Inside a dial kitchen scale one piece holds still everything the movement turns on; 100,000 a year. Datum: the base's top under the pan's centre, x right, y back, z up. M3 screws come up through the base at x ±46, y 2 and 30. Two swinging links turn on cross pins at y 20.5, z 17 and 112; the pins have 1.4 mm shanks and 1.6 mm knurled necks, and the links' bushes reach x ±37.6. An off-centre load pulls on one pin and pushes on the other with up to 17 N. A pinion's rear journal, 2.44 mm across and 2.3 mm long, runs back from a shoulder at (0, 12.1, 73.7), its axis rising 7° to the front. Square to that axis, a bridge for the front journal sits on two 4 x 1.5 mm tenons, 12.25 mm either side and 9.5 mm up, with M3 screws 20 mm either side. An M3 guide stands 6.6 mm to the right and needs 0.2 mm of adjustment. The housing's sides close at x ±54.

The pinion must stay true to the links, so I put pivots and bearing in one piece: two cheeks joined by a web square to the pinion's axis. It is 1.5 mm DC01 steel, pierced and bent in a progressive die and zinc plated. Bending shifts holes, so one jig then drills the pivots in line, reams the bearing and taps the threads.

The cheeks' inner faces are 76 mm apart, which leaves 0.4 mm beside each bush. They are 40 mm deep at the foot, where the pins' couple arrives, and narrow towards the upper pin. The web stays between the two links, clear of their swing.

Ledges bent outward take the base screws, which get three turns of M3 thread in the sheet. The pivot holes are 1.5 mm: the knurled neck bites at one end and the shank passes at the other. The bearing is 2.5 mm. The guide's hole is 3.4 mm, which gives the 0.2 mm either way.

CAD program (FreeCAD, mm):

```python
"""Fixed frame."""

import FreeCAD as App
import Part
from FreeCAD import Vector

M3 = 3
CLEAR_M3 = 3.4
EDGE = 6
FRONT_Y = -44
LEAN = 7
LEG_X = 40.5
LEG_T = 2
DIAL_UP = 80
FRAME_X, FRAME_T, EYE, LEDGE_X, FRAME_SCREWS_Y = LEG_X - LEG_T / 2, 1.5, 4, 46, (2, 30)
WEB = (-43, 29)
PIVOT_Y = 20.5
PIVOTS_Z = (17, 112)
PIVOT_HOLE = 1.5
WEB_Z = -47
BEARING_D = 2.5
BRIDGE_X = 12.25
BRIDGE_W = 12
BRIDGE_SCREW_X = 20
TENON_W = 4
TENON_PLAY = 0.15
GUIDE_X = 6.6
FRAME_SCREWS = [(s * LEDGE_X, y) for s in (-1, 1) for y in FRAME_SCREWS_Y]
TENON_UP = (BRIDGE_W + TENON_W) / 2 + FRAME_T
FRONT = App.Placement(Vector(0, FRONT_Y, 0), App.Rotation(Vector(1, 0, 0), 90 - LEAN))
FACE = FRONT * App.Placement(Vector(0, DIAL_UP, 0), App.Rotation())


def from_side(up, ahead):
    """The place (y, z) of a point so far up the dial and ahead of the housing's front."""
    point = FACE.multVec(Vector(0, up, ahead))
    return point.y, point.z


def prism(points, along):
    """A polygon extruded along a vector."""
    return Part.Face(Part.makePolygon(points + points[:1])).extrude(along)


def rounded(solid, radius, points):
    """A solid with the edges through the given points filleted."""
    vertices = [Part.Vertex(p) for p in points]
    edges = [e for e in solid.Edges if any(e.distToShape(v)[0] < 1e-4 for v in vertices)]
    return solid.makeFillet(radius, edges)


def channel(ahead, edges):
    """The middle of a frame, parallel to the dial, with its two ends bent back; its front lies at ahead."""
    x, end = FRAME_X - FRAME_T, ahead - FRAME_T / 2 - EYE
    middle = (edges[0] + edges[1]) / 2
    outline = [
        (-FRAME_X, end), (-x, end), (-x, ahead - FRAME_T), (x, ahead - FRAME_T),
        (x, end), (FRAME_X, end), (FRAME_X, ahead), (-FRAME_X, ahead),
    ]
    solid = prism([Vector(px, edges[0], pz) for px, pz in outline], Vector(0, edges[1] - edges[0], 0))
    solid = rounded(solid, FRAME_T, [Vector(s * x, middle, ahead - FRAME_T) for s in (-1, 1)])
    return rounded(solid, 2 * FRAME_T, [Vector(s * FRAME_X, middle, ahead) for s in (-1, 1)])


def ledge(front, back):
    """A ledge bent outward from the bottom of a frame's right side."""
    x, tip = FRAME_X - FRAME_T, LEDGE_X + EDGE
    middle = (front + back) / 2
    outline = [(x, 0), (tip, 0), (tip, FRAME_T), (FRAME_X, FRAME_T), (FRAME_X, EDGE), (x, EDGE)]
    solid = prism([Vector(px, front, pz) for px, pz in outline], Vector(0, back - front, 0))
    solid = rounded(solid, FRAME_T, [Vector(FRAME_X, middle, FRAME_T)])
    solid = rounded(solid, 2 * FRAME_T, [Vector(x, middle, 0)])
    return rounded(solid, 2, [Vector(tip, y, FRAME_T / 2) for y in (front, back)])


front, back, top = FRAME_SCREWS_Y[0] - EDGE, FRAME_SCREWS_Y[1] + EDGE, PIVOTS_Z[1] + EYE
low, high = (from_side(up, WEB_Z - 2.5 * FRAME_T) for up in (WEB[0] - 2 * FRAME_T, WEB[1] + 2 * FRAME_T))

tips = [(PIVOT_Y + EYE - 1, top), (PIVOT_Y - EYE - 1, top)]
cheek = prism(
    [Vector(FRAME_X - FRAME_T, y, z) for y, z in [(front, EDGE), (back, EDGE), *tips, high, low]],
    Vector(FRAME_T, 0, 0),
)
cheek = rounded(cheek, 3, [Vector(FRAME_X - FRAME_T / 2, y, z) for y, z in tips])
cheek = rounded(cheek, 2, [Vector(FRAME_X - FRAME_T / 2, y, z) for y, z in (high, low)])
side = cheek.fuse(ledge(front, back)).removeSplitter()

# the pinion's rear bearing, and the seats of rack guide and bridge
web_cuts = [
    Part.makeCylinder(d / 2, FRAME_T + 2, Vector(x, 0, WEB_Z - FRAME_T - 1))
    for x, d in [(0, BEARING_D), (GUIDE_X, CLEAR_M3), (-BRIDGE_SCREW_X, M3), (BRIDGE_SCREW_X, M3)]
]
seat_x, seat_y = FRAME_T + TENON_PLAY, TENON_W + TENON_PLAY
web_cuts += [
    Part.makeBox(
        seat_x, seat_y, FRAME_T + 2,
        Vector(x - seat_x / 2, TENON_UP - seat_y / 2, WEB_Z - FRAME_T - 1),
    )
    for x in (-BRIDGE_X, BRIDGE_X)
]
web = channel(WEB_Z, WEB).cut(web_cuts)
web.Placement = FACE

holes = [
    Part.makeCylinder(PIVOT_HOLE / 2, 2 * FRAME_X + 2, Vector(-FRAME_X - 1, PIVOT_Y, z), Vector(1, 0, 0))
    for z in PIVOTS_Z
]
holes += [Part.makeCylinder(M3 / 2, FRAME_T + 2, Vector(x, y, -1)) for x, y in FRAME_SCREWS]

result = (
    side.fuse([web, side.mirror(Vector(0, 0, 0), Vector(1, 0, 0))])
    .removeSplitter()
    .cut(holes)
)
Part.show(result)
```
